This bracket joins a 400 W servo motor to its machine and holds the front bearing; 30,000 are needed a year, and the joint behind must exclude water jets. From the mounting face rearwards, it meets an 80 mm square seat with a 70 mm pilot bore more than 3 mm deep and four M6 screws on a 90 mm circle at 45°, a 35 x 11 mm bearing at 0 to 11 mm, a retainer of 49.4 mm diameter whose rim ends at 1 mm, with M2.5 screws on a 43 mm circle at 90°, 210° and 330°, and at 11 mm an 80 mm frame with a 73 H7 bore 3.5 mm deep that then narrows to 72.8 mm, and corners cut back to 25.5 mm from centre. Four M4 screws from behind, at (-21, 35.5) and each quarter turn (seen from behind, x to the right and y up), end at 3 to 4.5 mm; resin fills radii 21.2 to 34 mm from 11 mm back and reaches in to 17.1 mm from 13 mm back and out to 36.4 mm from 14.8 mm back, the rotor turns from 13.5 mm, and the bearing brings 381 N across and 146 N along.

Bearing seat, pilot and frame joint must share one axis, while the rest is thin structure. At this volume I die-cast A380 and turn those fits.

- The 73 js6 spigot centres the frame. It is 3.5 mm long and carries an O-ring groove 0.78 mm deep. Its tip, chamfered to 72.4 mm, clears the frame's 72.8 mm step and ends 0.3 mm before the resin.
- A 1.5 mm lip with a 29 mm bore stops the bearing's outer ring.
- The 50 mm recess has its floor at 1.3 mm. The retainer's rim ends at 1 mm, so its screws clamp the bearing before the rim touches.
- An 8 mm flange fills the square. Behind it the corners follow the frame, leaving room for M6 heads.
- The M4 threads get at least 6 mm of full engagement, from the screws' chamfered tips to 11 mm.

The bearing boss stays inside the resin's 21.2 mm radius and ends at 12.5 mm, 0.5 mm before the resin behind it. Six ribs join it to the outer wall across a hollowed back, which keeps sections even for casting. Two side notches take a lever to part the tight spigot.

CAD program (FreeCAD, mm):

```python
"""Front bracket."""

import math
import FreeCAD as App
import Part
from FreeCAD import Vector

SIDE = 80
SCOOP = 25.5  # from the centre lines to the walls of the corner scoops
SCOOP_R = 7
EDGE_R = 2
FRONT_L = 11
SEAM = 0.3  # broken edge at a seam
SCREW_U, SCREW_V = 21, 35.5  # the M4 screws lie in a pinwheel; its mirror image marks the ears without a screw
TIE_AT = [(-SCREW_U, SCREW_V), (SCREW_V, SCREW_U), (SCREW_U, -SCREW_V), (-SCREW_V, -SCREW_U)]
COVER_AT = [(-x, y) for x, y in TIE_AT]
PRY_W, PRY_L, PRY_DEEP = 7, 1, 1.5  # notches for a lever, in both sides
STOCK = 0.5  # on machined faces
DRAFT_FLANGE = 1.7
DRAFT_NECK = 2.7
DRAFT_CORE = 3
RIB_T = 2.4
ROOT_R = 0.5  # where ribs, bosses and spigots rise
REGISTER_D = 73  # H7
SPIGOT_L = 3.5
BRACKET_FIT = 0  # this spigot centres the bearing in the frame, so it has a transition fit, H7/js6
GROOVE_W, GROOVE_DEEP, GROOVE_LAND = 1.4, 0.78, 0.2
LEAD = 0.3  # lead-in chamfer
FLANGE_T = 8
FLANGE_R = 6.5
BOLT_PCD, BOLT_HOLE = 90, 7
PILOT_D, PILOT_H = 69.985, 3
RECESS_D = 50
RETAINER_T, RETAINER_GAP = 1, 0.3  # its rim stands off the floor, so that the screws clamp even the narrowest bearing
RECESS_Z, RETAINER_THREAD = RETAINER_T + RETAINER_GAP, 5.7  # blind threads
RETAINER_PCD = 43
RETAINER_ANGLES = (90, 210, 330)
FRONT_BEARING = (15, 35, 11, 21.4)  # 6202, fixed
LIP_D, LIP_T = 29, 1.5  # behind the front bearing
ORIGIN, Z_AXIS = Vector(0, 0, 0), Vector(0, 0, 1)


def drawn(points, z=None):
    """A closed outline of (radius, z), or of (x, y) at a height z; a third number rounds that corner."""
    corners = [Vector(p[0], 0, p[1]) if z is None else Vector(p[0], p[1], z) for p in points]
    runs = []
    for i, corner in enumerate(corners):
        radius = points[i][2] if len(points[i]) > 2 else 0
        if radius:
            back = (corners[i - 1] - corner).normalize()
            ahead = (corners[(i + 1) % len(corners)] - corner).normalize()
            half = back.getAngle(ahead) / 2
            reach = radius / math.tan(half)
            middle = corner + (back + ahead).normalize() * (radius / math.sin(half) - radius)
            runs.append((corner + back * reach, middle, corner + ahead * reach))
        else:
            runs.append((corner, None, corner))
    edges = []
    for i, (start, middle, end) in enumerate(runs):
        edges.append(Part.LineSegment(runs[i - 1][2], start).toShape())
        if middle is not None:
            edges.append(Part.Arc(start, middle, end).toShape())
    return Part.Wire(edges)


def turned(points):
    """A full turn of an outline of (radius, z)."""
    return Part.Face(drawn(points)).revolve(ORIGIN, Z_AXIS, 360)


def chips(contour, air):
    """What a lathe takes off down to this contour, coming from z = air."""
    return turned([*contour, (contour[-1][0], air), (contour[0][0], air)])


def spigot(d, shoulder, length, fit):
    """Contour of a spigot for a bore d, from its tip to the rim of its shoulder."""
    r, way = (d - fit) / 2, math.copysign(1, length)
    return [(r - LEAD, shoulder + length), (r, shoulder + length - way * 2 * LEAD), (r, shoulder), (0.62 * SIDE, shoulder)]


def groove(d, shoulder, way):
    """Floor radius and flanks of the O-ring's groove beside a shoulder."""
    return d / 2 - GROOVE_DEEP, *sorted((shoulder + way * GROOVE_LAND, shoulder + way * (GROOVE_LAND + GROOVE_W)))


def groove_section(r, z0, z1):
    return [(r, z0), (r + 2, z0), (r + 2, z1), (r, z1)]


def roots(part):
    """The sharp inside corners of a piece."""
    corners = []
    for edge in part.Edges:
        middle = edge.valueAt((edge.FirstParameter + edge.LastParameter) / 2)
        normals = [face.normalAt(*face.Surface.parameter(middle)) for face in part.ancestorsOfType(edge, Part.Face)]
        if len(normals) == 2 and normals[0].dot(normals[1]) < 0.9:
            if part.isInside(middle + (normals[0] - normals[1]).normalize() * 0.03, 1e-6, False):
                corners.append(edge)
    return corners


def body_corners(inset):
    """Corners of the body's outline with their radii."""
    side, scoop = SIDE / 2 - inset, SCOOP - inset
    quarter = [(side, scoop, EDGE_R - inset), (scoop, scoop, SCOOP_R + inset), (scoop, side, EDGE_R - inset)]
    return [(c * x - s * y, s * x + c * y, r) for c, s in ((1, 0), (0, 1), (-1, 0), (0, -1)) for x, y, r in quarter]


def body_block(z, length, angle, edge):
    """A length of the body's outline that narrows toward the rear and ends in a chamfer."""
    angle = math.radians(angle)
    inset = length * math.tan(angle)
    levels = [(0, 0), (length - edge * math.cos(angle), inset - edge * math.sin(angle)), (length, inset + edge)]
    return Part.makeLoft([drawn(body_corners(i), z + h) for h, i in levels], True, True)


def rounded_rectangle(x, width, length, radius, z, inset=0):
    """Outline around (x, 0), moved inward by the inset."""
    u, v, r = width / 2 - inset, length / 2 - inset, radius - inset
    return drawn([(x + u, -v, r), (x + u, v, r), (x - u, v, r), (x - u, -v, r)], z)


def pry_notches(z, way):
    """Two notches that are open toward the seam at z and go this way into a bracket."""
    flare = (PRY_L + STOCK) * math.tan(math.radians(5))
    return [Part.makeLoft([
        rounded_rectangle(x, 2 * PRY_DEEP, PRY_W, ROOT_R, z + way * PRY_L),
        rounded_rectangle(x, 2 * PRY_DEEP, PRY_W, ROOT_R, z - way * STOCK, -flare)], True, True) for x in (-SIDE / 2, SIDE / 2)]


FRONT_SEAT_R = FRONT_BEARING[1] / 2
PILOT_CUT = [(PILOT_D / 2 - LEAD, -PILOT_H), (PILOT_D / 2, LEAD - PILOT_H), (PILOT_D / 2, 0), (0.7 * SIDE, 0)]
FRONT_BORE_CUT = [
    (RECESS_D / 2 + 0.5, -PILOT_H), (RECESS_D / 2, 0.5 - PILOT_H), (RECESS_D / 2, RECESS_Z), (FRONT_SEAT_R + LEAD, RECESS_Z),
    (FRONT_SEAT_R, RECESS_Z + LEAD), (FRONT_SEAT_R, FRONT_BEARING[2]), (LIP_D / 2, FRONT_BEARING[2]), (LIP_D / 2, FRONT_BEARING[2] + LIP_T + 0.5)]
FRONT_SPIGOT_CUT, FRONT_GROOVE = spigot(REGISTER_D, FRONT_L, SPIGOT_L, BRACKET_FIT), groove(REGISTER_D, FRONT_L, 1)


def front_bracket_casting():
    tip, lip, web, hollow = FRONT_L + SPIGOT_L, FRONT_BEARING[2] + LIP_T, 4, 0.5
    flange = Part.makeLoft([
        rounded_rectangle(0, SIDE, SIDE, FLANGE_R, FLANGE_T),
        rounded_rectangle(0, SIDE, SIDE, FLANGE_R, -STOCK, (FLANGE_T + STOCK) * math.tan(math.radians(DRAFT_FLANGE)))], True, True)
    neck = body_block(FLANGE_T, FRONT_L + STOCK - FLANGE_T, DRAFT_NECK, STOCK + SEAM)
    frame = flange.fuse(neck).cut(Part.makeCylinder(PILOT_D / 2, 4 * FRONT_L, Vector(0, 0, -2 * FRONT_L)))

    core = turned([  # pilot, web, bearing boss and spigot
        (35.4, -PILOT_H), (35.55, -STOCK), (37.1, 0), (37.1, FRONT_L + STOCK), (36.9, tip), (34.5, tip), (34.2, 9), (32.4, hollow, 1.2), (28, hollow, 1.2),
        (27.2, web, 1.5), (21, web, 1.5), (20.3, lip, 0.8), (13.9, lip), (14.1, FRONT_BEARING[2] - STOCK), (16.6, FRONT_BEARING[2] - STOCK, 0.8),
        (17.15, RECESS_Z - STOCK), (24.35, RECESS_Z - STOCK, 0.8), (24.65, -PILOT_H)])

    # six ribs
    rib_h, half = 9.5, (RIB_T + 0.6) / 2
    lean = rib_h * math.tan(math.radians(DRAFT_CORE))
    rib = Part.makeWedge(19, 0, -half, lean - half, 19 + lean, 35, rib_h, half, half - lean, 35 - lean)
    rib = rib.rotated(ORIGIN, Vector(1, 0, 0), 90).cut(Part.makeCylinder(26, 2))
    ribs = [rib.rotated(ORIGIN, Z_AXIS, angle) for angle in range(30, 390, 60)]

    boss = Part.makeCone(3.4, 3, 7.5, Vector(RETAINER_PCD / 2, 0, 2))
    bosses = [boss.rotated(ORIGIN, Z_AXIS, angle) for angle in RETAINER_ANGLES]
    core = core.multiFuse(ribs + bosses).removeSplitter()
    inner = [e for e in roots(core) if math.hypot(e.CenterOfMass.x, e.CenterOfMass.y) < PILOT_D / 2 and e.BoundBox.ZMin > 0]
    core = core.makeFillet(ROOT_R, inner)

    casting = frame.fuse(core).removeSplitter()
    # the ears without a screw are cored out
    casting = casting.cut([Part.makeCone(2.3, 2.8, 8, Vector(x, y, FRONT_L + STOCK - 8)) for x, y in COVER_AT])
    return casting.cut(pry_notches(FRONT_L, -1))


bracket = front_bracket_casting()
bracket = bracket.cut(chips(PILOT_CUT, -2 * PILOT_H))
bracket = bracket.cut(chips([*FRONT_BORE_CUT, (0, FRONT_BORE_CUT[-1][1])], -2 * PILOT_H))
bracket = bracket.cut(chips(FRONT_SPIGOT_CUT, 2 * FRONT_L))
bracket = bracket.cut(turned(groove_section(*FRONT_GROOVE)))
bolt_hole = Part.makeCylinder(BOLT_HOLE / 2, 4 * FRONT_L, Vector(BOLT_PCD / 2, 0, -2 * FRONT_L))
bracket = bracket.cut([bolt_hole.rotated(ORIGIN, Z_AXIS, angle) for angle in (45, 135, 225, 315)])
bracket = bracket.cut([Part.makeCylinder(4 / 2, 4 * FRONT_L, Vector(x, y, -2 * FRONT_L)) for x, y in TIE_AT])
retainer_hole = Part.makeCylinder(2.5 / 2, RETAINER_THREAD + 0.8, Vector(RETAINER_PCD / 2, 0, RECESS_Z))
bracket = bracket.cut([retainer_hole.rotated(ORIGIN, Z_AXIS, angle) for angle in RETAINER_ANGLES])

result = bracket.removeSplitter()
Part.show(result)
```
